A robot's rear caster sits on a rocking plate. Two posts on the chassis pass through that plate and end its travel softly in both directions.

Heights are from the chassis top.
- The chassis is 4 mm thick, with a 7 mm locating hole and an M5 screw from below.
- The rocking plate's underside is at 28.5 mm when level. It is 8 mm thick and has a 10 mm hole round the post.
- It may sink 2.7 mm and rise 1.5 mm before it touches a rubber ring.
- The rings are 14 mm outside, 7.8 mm in the bore and 4 mm thick, one below the plate and one above. A 15 mm washer with an M4 screw holds the upper one.
- Load at either stop: up to 160 N.
- A plastic collar stands 10.5 mm from the post's axis.
- The post must be held still while its screws are tightened.

4,000 a year, near a dusty floor.

The stops fix the heights. The lower ring needs a shoulder at 28.5 - 2.7 - 4 = 21.8 mm, and the upper one ends at 28.5 + 8 + 1.5 + 4 = 42 mm, where the washer lies on the post's end.

Below the shoulder the post is 14 mm thick, as wide as the ring it supports and 3.5 mm clear of the collar. Above, it is 8 mm: the 7.8 mm rings grip it, and the plate's hole has 1 mm of play all round. At 160 N the shoulder presses the ring with 1.5 MPa.

A spigot 6.98 mm across and 3 mm long centres the post in the chassis and stays short of the underside, so the M5 screw can pull it tight. Two flats, 12 mm apart and 8 mm high, take a spanner.

Each end is turned with its shoulder in a collet and tapped, then the flats are milled. Stainless 303 needs no plating, which would upset the spigot's fit.

CAD program (FreeCAD, mm):

```python
"""Guide post."""

import math
import FreeCAD as App
import Part
from FreeCAD import Vector

TUB_Z0 = 9
TUB_FLOOR = 2.5
CHASSIS_T = 4
CHASSIS_Z0 = TUB_Z0 + TUB_FLOOR
DECK = CHASSIS_Z0 + CHASSIS_T
SLIP = 0.02
END_THREAD = 10
CASTER_X = 178
CASTER_H = 44
PIVOT_X = -75
ROCKER_RANGE = (-1.4, 0.8)  # a 3 mm step under any wheel
CARRIER_T = 8
POST_D = 8
POST_FOOT_D = 14
POST_THREAD = 13
POST_SPIGOT_D, POST_SPIGOT_L, POST_FLATS, POST_FLATS_L = 7, 3, 12, 8
CUSHION_D = 14
CUSHION_T = 4
CASTER_DROP, CASTER_RISE = (round((CASTER_X + PIVOT_X + CUSHION_D / 2) * math.tan(math.radians(abs(a))), 1) for a in ROCKER_RANGE)
POST_SHOULDER_Z, POST_TOP = CASTER_H - CASTER_DROP - CUSHION_T, CASTER_H + CARRIER_T + CASTER_RISE + CUSHION_T
PITCH = {3: 0.5, 4: 0.7, 5: 0.8}


def lean(height, draft):
    return height * math.tan(math.radians(draft))


def from_below(x, y, z):
    return App.Placement(Vector(x, y, z), App.Rotation(Vector(1, 0, 0), 180))


def turned(profile):
    """A solid of revolution about Z from (diameter, z) corners."""
    points = [Vector(d / 2, 0, z) for d, z in profile]
    face = Part.Face(Part.makePolygon(points + points[:1]))
    return face.revolve(Vector(0, 0, 0), Vector(0, 0, 1), 360)


def post_profile():
    """From the spigot that locates it in the chassis up, as (diameter, z)."""
    shoulder, top = POST_SHOULDER_Z - DECK, POST_TOP - DECK
    spigot = POST_SPIGOT_D - SLIP
    return [(spigot - 0.6, -POST_SPIGOT_L), (spigot, 0.3 - POST_SPIGOT_L), (spigot, 0), (POST_FOOT_D, 0),
            (POST_FOOT_D, shoulder), (POST_D, shoulder), (POST_D, top - 0.4), (POST_D - 0.8, top)]


def drilled_hole(d, depth):
    """A blind hole down from z = 0 with the point of a 140 degree drill."""
    return turned([(0, 0), (d, 0), (d, -depth), (0, -depth - lean(d / 2, 20))])


def tapped_hole(size, thread):
    """A blind metric thread down from z = 0, drilled three pitches deeper."""
    hole = Part.makeCylinder(size / 2, thread, Vector(0, 0, -thread))
    return hole.fuse(drilled_hole(size - PITCH[size], thread + 3 * PITCH[size])).removeSplitter()


top = POST_TOP - DECK
part = turned([(0, -POST_SPIGOT_L), *post_profile(), (0, top)])
for y in (POST_FLATS / 2, -POST_FLATS / 2 - POST_FOOT_D):  # spanner flats
    part = part.cut(Part.makeBox(POST_FOOT_D, POST_FOOT_D, POST_FLATS_L, Vector(-POST_FOOT_D / 2, y, 0)))
part = part.cut(tapped_hole(4, END_THREAD).translated(Vector(0, 0, top)))
part = part.cut(tapped_hole(5, POST_THREAD).transformed(from_below(0, 0, -POST_SPIGOT_L).toMatrix()))

result = part.removeSplitter()
Part.show(result)
```
